- Job: the pressure tube of an air cylinder, in which a 40 mm piston seal and guide ring slide for two million double strokes.
- Piston body 14 mm long, stroke 25 mm. At each end the cap's spigot and gasket fill 8 mm of the bore.
- Cap pilots of 39.95 mm enter 3 mm at each end. The gaskets' rubbery skirts have to slide in undamaged.
- Four M6 screws per end at ±19 mm from the axis, reaching 16 mm in, tightened to 7 Nm.
- Proof pressure 15 bar, which loads each screw with 471 N.
- Position switches, 2.9 mm thick, drop sideways into 4.2 mm round grooves with 3 mm mouths. The caps cover the groove ends. Hoses occupy one side.
- Stay within the caps' 52 mm square.
- 30,000 needed yearly.

The length follows from what the bore holds: 14 + 25 + 2 x 8 = 55 mm. The section is the same from end to end, so it is extruded in 6063-T6. The screw channels and switch grooves then come with the profile.

The tube is 45 mm outside with four 10 mm lobes for the screws. The channels finish at 5 mm, the M6 core, and are tapped 18 mm deep from each end, 2 mm past the screws. Four switch grooves lie on two adjacent sides. Where it holds pressure, the wall is thinnest beside them, at 2.26 mm, where 15 bar gives 1.5 x 20 / 2.26 = 13 N/mm².

For the sliding life the bore is honed and hard anodised. It is honed to 40.05 mm because the coating takes some of that back. A 1 mm lead at 30 degrees opens each end to 41.2 mm, so seals and gaskets enter without being cut.

The model, in FreeCAD:

```python
"""Barrel."""

import math

import FreeCAD as App
import Part
from FreeCAD import Vector

BORE = 40
BOLT_SQUARE = 38  # between the cap screws' axes, as on an ISO 15552 cylinder of size 40
M6 = 6
M6_CORE = 5
BARREL_L, TUBE_D, LOBE_D, LOBE_BLEND = 55, 45, 10, 1.5
HONED_D = BORE + 0.05  # 40 H9 once it is anodised
BARREL_THREAD, BORE_LEAD, LEAD_ANGLE = 18, 1, 30
SLOT_D, SLOT_MOUTH, SLOT_OUT, SLOT_PITCH, SLOT_LIP_R = 4.2, 3, 21.5, 23, 0.3
CORNERS = [(x, y) for x in (-BOLT_SQUARE / 2, BOLT_SQUARE / 2) for y in (-BOLT_SQUARE / 2, BOLT_SQUARE / 2)]


def lean(length, angle):
    return length * math.tan(math.radians(angle))


def diagonal(angle, along, across):
    """A point given along and to the left of a ray from the centre."""
    c, s = math.cos(math.radians(angle)), math.sin(math.radians(angle))
    return Vector(along * c - across * s, along * s + across * c, 0)


def prism(*legs):
    """A closed outline of lines (2 points) and arcs (3 points), extruded to the barrel's length."""
    edges = [(Part.LineSegment(*leg) if len(leg) == 2 else Part.Arc(*leg)).toShape() for leg in legs]
    return Part.Face(Part.Wire(edges)).extrude(Vector(0, 0, BARREL_L))


def upright_edges(shape):
    """The full-length edges, each with its centre."""
    return [(e, e.CenterOfMass) for e in shape.Edges if abs(e.CenterOfMass.z - BARREL_L / 2) < 0.01]


def switch_slot(y):
    """A round slot with a narrower mouth towards +x."""
    r, half = SLOT_D / 2, SLOT_MOUTH / 2
    neck = SLOT_OUT + math.sqrt(r**2 - half**2)
    out = SLOT_OUT + SLOT_D
    a, b = Vector(neck, y + half, 0), Vector(neck, y - half, 0)
    c, d = Vector(out, y - half, 0), Vector(out, y + half, 0)
    return prism((a, Vector(SLOT_OUT - r, y, 0), b), (b, c), (c, d), (d, a))


def barrel_section():
    """The extrusion: a tube, four lobes, and switch slots on the two far sides."""
    side = (BOLT_SQUARE + LOBE_D) / 2
    half = BOLT_SQUARE / 2
    tube_r, lobe_r = TUBE_D / 2, LOBE_D / 2
    lobe = half * math.sqrt(2)
    tip = lobe + lobe_r
    root = math.sqrt(tube_r**2 - lobe_r**2)  # where the lobes' flanks meet the tube

    right_low, right_high = Vector(side, -half, 0), Vector(side, half, 0)
    top_right, top_left = Vector(half, side, 0), Vector(-half, side, 0)
    flank_1, root_1 = diagonal(135, lobe, lobe_r), diagonal(135, root, lobe_r)
    root_2, flank_2 = diagonal(225, root, -lobe_r), diagonal(225, lobe, -lobe_r)
    flank_3, root_3 = diagonal(225, lobe, lobe_r), diagonal(225, root, lobe_r)
    root_4, flank_4 = diagonal(315, root, -lobe_r), diagonal(315, lobe, -lobe_r)

    section = prism(
        (right_low, right_high),
        (right_high, diagonal(45, tip, 0), top_right),
        (top_right, top_left),
        (top_left, diagonal(135, tip, 0), flank_1),
        (flank_1, root_1),
        (root_1, Vector(-tube_r, 0, 0), root_2),
        (root_2, flank_2),
        (flank_2, diagonal(225, tip, 0), flank_3),
        (flank_3, root_3),
        (root_3, Vector(0, -tube_r, 0), root_4),
        (root_4, flank_4),
        (flank_4, diagonal(315, tip, 0), right_low),
    )
    roots = [e for e, c in upright_edges(section) if abs(math.hypot(c.x, c.y) - tube_r) < 0.01]
    section = section.makeFillet(LOBE_BLEND, roots)

    slots = [
        switch_slot(y).rotated(Vector(0, 0, 0), Vector(0, 0, 1), angle)
        for angle in (0, 90)
        for y in (-SLOT_PITCH / 2, SLOT_PITCH / 2)
    ]
    section = section.cut(slots)
    lips = [
        e
        for e, c in upright_edges(section)
        if max(c.x, c.y) > side - 0.01 and abs(min(c.x, c.y)) < SLOT_PITCH / 2 + SLOT_D
    ]
    return section.makeFillet(SLOT_LIP_R, lips)


mouth = HONED_D + 2 * lean(BORE_LEAD, LEAD_ANGLE)
barrel = barrel_section()
barrel = barrel.cut([
    Part.makeCone(mouth / 2, HONED_D / 2, BORE_LEAD),
    Part.makeCylinder(HONED_D / 2, BARREL_L - 2 * BORE_LEAD, Vector(0, 0, BORE_LEAD)),
    Part.makeCone(HONED_D / 2, mouth / 2, BORE_LEAD, Vector(0, 0, BARREL_L - BORE_LEAD)),
])
holes = []
for x, y in CORNERS:
    holes.append(Part.makeCylinder(M6_CORE / 2, BARREL_L, Vector(x, y, 0)))
    for z in (0, BARREL_L - BARREL_THREAD):
        holes.append(Part.makeCylinder(M6 / 2, BARREL_THREAD, Vector(x, y, z)))
barrel = barrel.cut(holes)

result = barrel
Part.show(result)
```
